Hot ceramic tubes in a braking resistor, 40 mm outside and 34 mm in the bore with 1% of firing scatter, stand upright on a flat steel shelf. We need an end piece, 8,000 a year, that centres the tube on an M5 rod, insulates it from the shelf and lets cooling air into and out of the bore, though the shelf closes the way from below. At the top end a 10 mm washer on the rod presses on the same piece with 72 N.

Since the shelf blocks the bore from below, air has to come in from the side. The cap is therefore a 14 mm hub with four ribs, 4 mm wide, and nothing between them. The ribs hold the tube 5 mm off the shelf, which opens about 450 mm² round the end of the bore.

Each rib is stepped. The outer part, out to 40 mm diameter, carries the tube's end. The inner part enters the bore by 6 mm at 33 mm diameter. A bore fired 1% small is still 33.7 mm, so it fits.

Steatite insulates and stands the heat. At the top the washer presses on the solid hub and the ribs bend a little: 18 N each, 11.5 mm out from the hub, on a root 4 × 11 mm, is under 3 MPa. The shape presses along one axis without undercuts. The 5.6 mm hole is plain, and a countersink on the tube side guides the rod in. Bevelled rib tips do the same for the tube.

The model, in build123d:

```python
"""Centring cap. A hub with four stepped ribs, between which air rises through the tube."""

from build123d import *

TUBE_D = 40
CAP_H, SPIGOT_D, SPIGOT_H, CAP_HUB, CAP_RIB, CAP_HOLE, CAP_LEAD = 5, 33, 6, 14, 4, 5.6, 1.5

r, spigot, top = TUBE_D / 2, SPIGOT_D / 2, CAP_H + SPIGOT_H
with BuildPart() as cap:
    with BuildSketch() as star:
        Circle(CAP_HUB / 2)
        with PolarLocations(0, 2, angular_range=180):
            Rectangle(2 * TUBE_D, CAP_RIB)
        fillet(star.vertices(), 1)
    extrude(amount=top)
    with BuildSketch(Plane.XZ):
        Polygon((0, 0), (r, 0), (r, CAP_H), (spigot, CAP_H), (spigot, top - CAP_LEAD), (spigot - CAP_LEAD, top),
                (0, top), align=None)
    revolve(axis=Axis.Z, mode=Mode.INTERSECT)
    with Locations((0, 0, top)):
        CounterSinkHole(CAP_HOLE / 2, CAP_HOLE / 2 + CAP_LEAD, counter_sink_angle=60)

result = cap.part
```
